Supply, return, two data lines and a stop line enter an outdoor robot here, through a lead whose five-pole M12 plug follows IEC 61076-2. The plug has female contacts for 1 mm pins, four on a 5 mm circle and one in the middle, and a key groove. The socket sits in a 16.2 mm hole in a 3 mm lid; a circuit board lies 23 mm behind the lid's outer face, and the wires need about 6 mm to bend. The current is up to 3 A at 24 V, rain must stay out with the plug in, and we fit 12 a year.

At this number I buy a standard connector, rated 4 A and IP67, with a turned brass shell and a plastic insert. The plug fixes the front: a 12 mm barrel with a 10 mm bore, a key, and five 1 mm pins that end 4 mm inside the mouth, where they are hard to bend or short.

The lid fixes the rest. A flange 20 mm across and 4 mm thick covers the 16.2 mm hole from outside and holds an O-ring against the lid. Behind it, an M16 x 1.5 thread 9 mm long passes the 3 mm lid and leaves 6 mm for a nut inside.

The solder cups stand 3 mm beyond the thread, so the socket reaches 12 mm behind the lid's outer face. That leaves 11 mm to the board, enough for the wires to turn.

CAD program (CadQuery, mm):

```python
"""Drive socket. Its flange, which holds an O-ring, bears on z = 0."""

import cadquery as cq

SOCKET_D, SOCKET_FRONT, SOCKET_BORE, SOCKET_PIN_CIRCLE, SOCKET_PIN_D = 12, 11, 10, 5, 1  # M12, IEC 61076-2
SOCKET_FLANGE_D = 20
SOCKET_FLANGE_T = 4
SOCKET_THREAD = 16
SOCKET_BACK = 9
SOCKET_CUP = 3

socket = (
    cq.Workplane("XY")
    .circle(SOCKET_D / 2)
    .extrude(SOCKET_FLANGE_T + SOCKET_FRONT)
    .faces(">Z")
    .edges()
    .chamfer(0.4)
)
thread = cq.Workplane("XY").circle(SOCKET_THREAD / 2).extrude(-SOCKET_BACK)
flange = cq.Workplane("XY").circle(SOCKET_FLANGE_D / 2).extrude(SOCKET_FLANGE_T)

bore_plane = cq.Workplane("XY", origin=(0, 0, SOCKET_FLANGE_T + 1))
key = bore_plane.center(0, SOCKET_BORE / 2).circle(SOCKET_PIN_D).extrude(SOCKET_FRONT)  # key
bore = bore_plane.circle(SOCKET_BORE / 2).extrude(SOCKET_FRONT).cut(key)

pins = (
    cq.Workplane("XY", origin=(0, 0, -SOCKET_BACK - SOCKET_CUP))
    .circle(SOCKET_PIN_D / 2)
    .polarArray(SOCKET_PIN_CIRCLE / 2, 45, 360, 4)
    .circle(SOCKET_PIN_D / 2)
    .extrude(SOCKET_CUP + SOCKET_BACK + SOCKET_FRONT)
)

result = socket.union(thread).union(flange).cut(bore).union(pins)
```
